The spray head of a line marking robot hangs on the right side of its aluminium tub. This part joins them. Datum: x from the drive axle, z from the ground, y from the centreline.

- Tub wall: y = -219, 2.5 mm sheet. A rim lip hangs outside it, outer face y = -236, lower edge z = 269.
- Head: flat back on y = -244, four M6 screws at x = 114 and 190, z = 120 and 248.
- A plug needs a 32 mm opening at x = 138, z = 232. A hose grommet needs 12 mm at x = 176, z = 196.
- M5 ties run to the lip at x = 227, z = 275 and to the tub at x = 222, z = 92.
- Load: a 6 kg head centred 130 mm out, and 180 N upwards 190 mm out.
- Wet paint and weather; 200 a year.

The head must stand 25 mm off the tub to pass the rim lip. A face with two folded sides bridges that gap, and once the sides are welded to the tub they make a stiff box. It is 2.5 mm 5052, laser-cut, folded and tumbled.

The upward push gives 180 x 0.19 = 34 N m. Over the 128 mm between the screw rows that is 270 N, or 135 N a screw, which is light for M6. The sheet is too thin for a thread, so the four holes are 8.7 mm for pressed-in nuts.

The face is 141 mm wide, which leaves room for the ties beside the head. Its sides pass under the lip, so they stop at z = 268 and 264. Only a 20 mm wide ear of the face rises on to z = 285, outside the lip, for the upper tie.

The part in CadQuery (millimetres):

```python
"""Head mount."""

import cadquery as cq

WALL = 2.5
SKIN = 2
CLEAR = {3: 3.4, 4: 4.5, 5: 5.5, 6: 6.6, 8: 9}
CLINCH = {4: (5.4, 7.9, 2), 5: (6.4, 8.7, 2), 6: (8.7, 11, 4)}  # shank, body, height
SMALL_PORT = 12
HEAD_PORT = 32
TUB_HALF = 219
DECK_Z = 287
TUB_TOP = DECK_Z - SKIN
RIM_LIP = 18
LINE_Y = -372
HOOD_HALF = 128
MOUNT_BACK, MOUNT_FRONT, MOUNT_Z, TIE_AT, LOW_TIE_AT = 95, 236, 84, (227, 275), (222, 92)
MOUNT_HOLES = [(114, 248), (190, 248), (114, 120), (190, 120)]  # x, z
LEAD_PORT, HOSE_PORT = (138, 232), (176, 196)  # x, z

face, under_rim = LINE_Y + HOOD_HALF, DECK_Z - RIM_LIP - 1
width, depth, height = MOUNT_FRONT - MOUNT_BACK, -TUB_HALF - face, under_rim - MOUNT_Z
bend = 2 * WALL  # outside radius
flange_top = under_rim - 4  # of the front flange
web_plane = cq.Workplane("XZ", origin=(0, face, 0))

# channel: the web with a flange bent back at each side
inside = (
    cq.Workplane("XY", origin=(MOUNT_BACK + WALL, face + WALL, MOUNT_Z))
    .box(width - 2 * WALL, depth, height, centered=False)
    .edges("|Z and <Y")
    .fillet(bend - WALL)
)
mount = (
    cq.Workplane("XY", origin=(MOUNT_BACK, face, MOUNT_Z))
    .box(width, depth, height, centered=False)
    .edges("|Z and <Y")
    .fillet(bend)
    .cut(inside)
)

# the front flange and its bend end below the rim
mount = mount.cut(
    cq.Workplane("XY", origin=(MOUNT_FRONT - bend, face, flange_top))
    .box(bend, depth, under_rim - flange_top, centered=False)
)

# flat tab up to the top of the tub, with a relief slot above the bend
tab = (
    web_plane
    .polyline([
        (MOUNT_FRONT - 20, under_rim),
        (MOUNT_FRONT - bend, under_rim),
        (MOUNT_FRONT - bend, flange_top + WALL),
        (MOUNT_FRONT, flange_top + WALL),
        (MOUNT_FRONT, TUB_TOP),
        (MOUNT_FRONT - 20, TUB_TOP),
    ])
    .close()
    .extrude(-WALL)
)
mount = mount.union(tab)

# holes through the web
for d, points in (
    (CLINCH[6][0], MOUNT_HOLES),
    (HEAD_PORT, [LEAD_PORT]),
    (SMALL_PORT, [HOSE_PORT]),
    (CLEAR[5], [TIE_AT, LOW_TIE_AT]),
):
    mount = mount.copyWorkplane(web_plane).pushPoints(points).hole(d)

result = mount
```
